In a truck's steering cylinder this ring-shaped piston pushes the wheels back to straight ahead. Zero is the face of a fixed stop, 45 mm in bore, against which it rests; positive is away from the stop.

It slides 100 mm in a 50 mm bore, honed from 2 mm to 114.5 mm. The bore has a slightly wider run-out in its first 2 mm. Accumulator oil at 30 bar enters through 4 mm holes centred at 119.5 mm, and the next fixed part begins at 122 mm. The stop side drains to tank.

A chromed 28 mm rod passes through it and moves independently. On that rod a 43 mm collar lifts the piston off the stop and is pushed back by it with 4.0 kN. Steel must not rub on bore or rod. Mineral oil, -30 to 80 C; 4,000 pieces a year.

At 30 bar the stresses are small, so free-cutting steel 11SMnPb30 will do, finished on the lathe and tumbled.

Travel and the next part leave 22 mm; I make it 20, so 2 mm stays free at full lift. The body is 49.6 mm in diameter and the bore 28.4, which keeps steel off both surfaces.

The grooves follow the track. The guide band starts 2.5 mm from the stop face, beyond the run-out. The outer seal lies from 10 to 13.2 mm, so at full lift it ends at 113.2, still on the honed bore. The last 3 mm are cut down to 44 mm, because they stop beside the inlet holes and oil has to get past.

The rod seal's groove, 35.3 mm in diameter, sits under the shallow band groove and leaves 5.8 mm of metal there. Under the outer seal's 42.5 mm floor it would leave 3.6 mm.

The part in FreeCAD (millimetres):

```python
"""Front floating piston."""

import FreeCAD as App
import Part
from FreeCAD import Vector

FIT = 0.1
ROD_D, LINER_BORE, GAP = 28, 50, 0.4  # GAP: steel to steel, where a guide band carries
BAND_T = 1.5
BAND_W = 5.6
SEAL_W, ROD_SEAL_D, FLOAT_SEAL_D = 3.2, 35.3, 42.5  # grooves to ISO 7425
FLOAT_L = 20
FLOAT_OUT = [(LINER_BORE - GAP - 1, 0), (LINER_BORE - GAP, 0.5), (LINER_BORE - GAP, 15.5), (44, 17), (44, FLOAT_L - 0.5), (43, FLOAT_L)]
FLOAT_BAND_GROOVE, FLOAT_SEAL_GROOVE = (LINER_BORE - FIT - 2 * BAND_T, 2.5, BAND_W), (FLOAT_SEAL_D, 10, SEAL_W)
FLOAT_ROD_GROOVE = (ROD_SEAL_D, 5, SEAL_W)


def section(*outline):
    """The half section through (diameter, z) points."""
    points = [Vector(d / 2, 0, z) for d, z in outline]
    return Part.Face(Part.makePolygon(points + points[:1]))


def solid(outline):
    face = section((0, outline[0][1]), *outline, (0, outline[-1][1]))
    return face.revolve(Vector(0, 0, 0), Vector(0, 0, 1), 360)


def band(d, z, width, to):
    """A groove or plain ring, from one diameter to another."""
    face = section((d, z), (to, z), (to, z + width), (d, z + width))
    return face.revolve(Vector(0, 0, 0), Vector(0, 0, 1), 360)


def make_rear_floating_piston():
    piston = solid(FLOAT_OUT)
    for groove in (FLOAT_BAND_GROOVE, FLOAT_SEAL_GROOVE):
        piston = piston.cut(band(*groove, LINER_BORE))
    return piston


bore = Part.makeCylinder((ROD_D + GAP) / 2, FLOAT_L + 2, Vector(0, 0, -1))
result = make_rear_floating_piston().cut(bore).cut(band(*FLOAT_ROD_GROOVE, ROD_D))
Part.show(result)
```
